- Inside each joint of a robot arm a rubber bush grips the cable cores. This part presses the bush flush with the link's inner face and keeps it there while the cores twist.
- Datum: the joint's axis and that inner face.
- Bush: 15.3 mm across at its end. The cores fill 7 mm in the middle.
- The cores carry their plugs already. The largest that has to pass measures 10.2 × 5.2 mm.
- Link: two M2.5 threads on a 29 mm circle, at 60° and 240°.
- In the smallest joint six screw heads, 5.5 mm across, stand on a 25 mm circle at 30°, 90° and so on.
- 6,000 a year, the same for all joints.

The plug sets the hole. Its diagonal is √(10.2² + 5.2²) = 11.4 mm, so the hole is 12 mm. That leaves a ring 1.65 mm wide of the bush's end to press on.

The screw heads set the outside. They begin 9.75 mm from the axis, so the disc is 18 mm across and clears them by 0.75 mm. The two arms run at 60° and 240°, midway between heads. A head's edge lies 12.5 × sin 30° − 2.75 = 3.5 mm from an arm's middle line, so a 6 mm arm has 0.5 mm to spare.

The clamp is flat, because face and bush end level. Stainless sheet of 1.5 mm spans the 29 mm between the screws and needs no coating. It is cut by laser, then tumbled so that no burr touches the cores.

The part in build123d (millimetres):

```python
"""Cable clamp."""

import math
from build123d import *

CLEARANCE = {2.5: 2.9, 3: 3.4, 4: 4.5, 6: 6.6}
CONE = (12, 14.5)
CLAMP_CIRCLE, CLAMP_ANGLES, CLAMP_DISC, CLAMP_ARM = 29, (60, 240), 18, 6
BRACKET = 1.5


def polar(radius, angle):
    return radius * math.cos(math.radians(angle)), radius * math.sin(math.radians(angle))


def on_circle(diameter, angles):
    return [polar(diameter / 2, angle) for angle in angles]


CLAMP_SCREWS = on_circle(CLAMP_CIRCLE, CLAMP_ANGLES)

with BuildPart() as clamp:
    with BuildSketch():
        SlotCenterToCenter(CLAMP_CIRCLE, CLAMP_ARM, rotation=CLAMP_ANGLES[0])
        Circle(CLAMP_DISC / 2)
        Circle(CONE[0] / 2, mode=Mode.SUBTRACT)
        with Locations(CLAMP_SCREWS):
            Circle(CLEARANCE[2.5] / 2, mode=Mode.SUBTRACT)
    extrude(amount=BRACKET)

result = clamp.part
```
